Insulates the iron of a small stepper from its coils, one from each end of the 18 mm stack. Heights run outward from the stack's end; one pole is on +X.
- Iron: eight poles 5.4 wide, 45° apart; slots run from 16.4 to a flat floor 22.5 from the axis.
- Coils: 0.4 mm wire at 0.43 pitch, nine turns high, six layers, wound in place. A 1.1 needle passes between neighbours. No wire may reach the rotor, radius 15.
- Wires cross from pole to pole just above height 3.6.
- At one end only: eight pins, 1 × 6.5, with knurled feet at 0.9, at x = ±1.5 and ±4.5, y = ±22.7. There an octagonal board, 43.6 across flats, rests at 5.4.
- Housing at the front: 50 across inside up to height 3.6, then 48.8; only 45 across at its screw bosses (40 above height 4.1), at 45°, 135° and so on.
- Up to 130 °C.
- 40,000 a year, one shape for both ends.

One shape for both ends means one mould, so the pin blocks are on every piece and simply stay empty at the front. PA6-GF30 stands the winding's heat and pull. The part opens along the axis, with 0.5° of draft on the liners.

The liners are 1.1 thick so that the melt fills 8.7 mm of depth. Two pieces leave a 0.6 mm gap in mid-stack, where the wire still stands 1.1 off the iron. Over each pole end a 1 mm cap with 0.8 radii bends the wire gently.

Cheeks 4.1 high and 12.3 wide back every layer up to the middle of the last, and keep the coil off the rotor. Their chamfered edges leave 1.4 mm for the needle. The outer wall is 3.6 high so wires pass over it, and rises to 5.4 only at the eight corners, as posts for the board. Pin holes are 0.99 for a press fit, with 0.9 mm of plastic below.

The model, in build123d:

```python
"""Slot insulator. One moulding for both ends of the stack; only the rear one takes pins."""

import math
from build123d import *

SHEET = 0.5
STATOR_SHEETS = 22
FRONT_SHEETS = 9
REAR_SHEETS = 5
STACK = SHEET * (FRONT_SHEETS + STATOR_SHEETS + REAR_SHEETS)
POLES = 8
POLE_ANGLE = 360 / POLES
POLE_W = 5.4
SHOE_BACK = 16.4  # from the axis
SLOT_FLOOR = 22.5  # from the axis
CORE_DRAFT = 2
LINER_T = 1.1
LINER_L = STACK / 2 - 0.3
LINER_DRAFT = 0.5  # the liners enter with play, and are snug at the root
LINER_R = 0.35
CAP_T = 1
CAP_R = 0.25
LIP_CHAMFER = 0.3  # leaves 1.4 between cheeks and 1.6 between coils; the winder's needle is 1.1 wide
CHEEK_H = 4.1
CHEEK_CHAMFER = 2  # the width of the bevel at each top corner
WALL_T = 1
WALL_H = 3.6
POST_H = 5.4  # the wall's corners stand higher, and carry the board
POST_GAP = 15
WIRE_PITCH = 0.43  # over the enamel
LAYERS = 6
COIL_W = POLE_W + 2 * LINER_T
COIL_R = 0.8
COIL_BUILD = LAYERS * WIRE_PITCH
CHEEK_W = COIL_W + 2 * COIL_BUILD - WIRE_PITCH  # to the middle of the last layer
PHASES = {-1: (6, 0, 2, 4), 1: (1, 7, 5, 3)}  # the side of its block, and its poles in the order of winding, clockwise and anticlockwise in turn
TERMINALS = 4
TERMINAL_HOLE = 0.99  # the 1 mm pin holds by the knurl at its foot
TERMINAL_FLOOR = 0.9  # of plastic, between pin and iron
TERMINAL_ROW = 22.7  # from the axis
TERMINAL_PITCH = 3
BLOCK_EDGE = 1.4  # from a pin's middle
BLOCK_R = 0.8


def slope(degrees):
    return math.tan(math.radians(degrees))


def turned(point, degrees):
    """A point of the XY plane, turned about the motor's axis."""
    c, s = math.cos(math.radians(degrees)), math.sin(math.radians(degrees))
    return (point[0] * c - point[1] * s, point[0] * s + point[1] * c)


def both_sides(half):
    """Points beside the pole on +X, followed by their images beside the next pole."""
    return half + [turned((x, -y), POLE_ANGLE) for x, y in reversed(half)]


TERMINAL_POINTS = {side: [(TERMINAL_PITCH * ((TERMINALS - 1) / 2 - k), side * TERMINAL_ROW) for k in range(TERMINALS)] for side in PHASES}
TERMINAL_SPAN = (TERMINALS - 1) * TERMINAL_PITCH
ALL_TERMINALS = [point for row in TERMINAL_POINTS.values() for point in row]


def liner_side(inset):
    """One face of a slot liner: along the shoe, the pole, the slot's floor, and back at the next pole."""
    shoe, floor, flank = SHOE_BACK + inset, SLOT_FLOOR - inset, POLE_W / 2 + inset
    side = both_sides([(shoe, CHEEK_W / 2), (shoe, flank), (floor, flank)])
    return side[:3] + [(floor, floor * slope(POLE_ANGLE / 2))] + side[3:]


inner = SLOT_FLOOR - LINER_T
iron_side, wire_side = liner_side(0), liner_side(LINER_T)
with BuildPart() as liner:
    with BuildSketch() as band:
        Polygon(*iron_side, *reversed(wire_side), align=None)
        fillet([band.vertices().sort_by_distance(corner)[0] for corner in wire_side[1:-1]], LINER_R)
        fillet([band.vertices().sort_by_distance(corner)[0] for corner in iron_side[1:-1]], 2 * LINER_R)
        chamfer([band.vertices().sort_by_distance(corner)[0] for corner in (iron_side[0], iron_side[-1])], LIP_CHAMFER)
    extrude(amount=-LINER_L, taper=LINER_DRAFT)
with BuildPart() as pole_end:
    with BuildSketch(Plane.YZ.offset(SHOE_BACK + LINER_T / 2)) as cap:  # the wire bends over this cap
        Rectangle(COIL_W, CAP_T, align=(Align.CENTER, Align.MIN))
        fillet(cap.vertices().group_by(Axis.Y)[-1], COIL_R)
    extrude(amount=SLOT_FLOOR - SHOE_BACK - LINER_T)
    with BuildSketch() as cheek:  # it keeps every layer of the coil off the rotor
        with Locations((SHOE_BACK, 0)):
            Rectangle(LINER_T, CHEEK_W, align=(Align.MIN, Align.CENTER))
        chamfer(cheek.vertices().group_by(Axis.X)[0], LIP_CHAMFER)
    extrude(amount=CHEEK_H, taper=LINER_DRAFT)
    with Locations([(SHOE_BACK, side * CHEEK_W / 2, CHEEK_H) for side in (-1, 1)]):
        Box(4 * LINER_T, CHEEK_CHAMFER, CHEEK_CHAMFER, rotation=(45, 0, 0), mode=Mode.SUBTRACT)
with BuildPart() as insulator:
    with BuildSketch():
        RegularPolygon(inner + WALL_T, POLES, major_radius=False, rotation=POLE_ANGLE / 2)
        RectangleRounded(TERMINAL_SPAN + 2 * BLOCK_EDGE, 2 * (TERMINAL_ROW + BLOCK_EDGE), BLOCK_R)
    extrude(amount=POST_H, taper=LINER_DRAFT)
    with BuildSketch() as opening:
        RegularPolygon(inner, POLES, major_radius=False, rotation=POLE_ANGLE / 2)
        fillet(opening.vertices(), LINER_R)
    extrude(amount=POST_H, taper=-LINER_DRAFT, mode=Mode.SUBTRACT)
    with BuildSketch(Plane.XY.offset(WALL_H)):
        with PolarLocations(TERMINAL_ROW, POLES):
            Rectangle(4 * BLOCK_EDGE, POST_GAP)
    extrude(amount=POST_H - WALL_H, taper=-CORE_DRAFT, mode=Mode.SUBTRACT)
    with PolarLocations(0, POLES):
        add(pole_end.part)
    cap_tops = insulator.faces().filter_by(Plane.XY).filter_by_position(Axis.Z, CAP_T - 0.01, CAP_T + 0.01)
    fillet([edge for top in cap_tops for edge in top.edges().sort_by(SortBy.LENGTH)[-2:]], CAP_R)
    with Locations([(x, y, WALL_H) for x, y in ALL_TERMINALS]):
        Hole(TERMINAL_HOLE / 2, WALL_H - TERMINAL_FLOOR)
    with PolarLocations(0, POLES):
        add(liner.part)

result = insulator.part
```
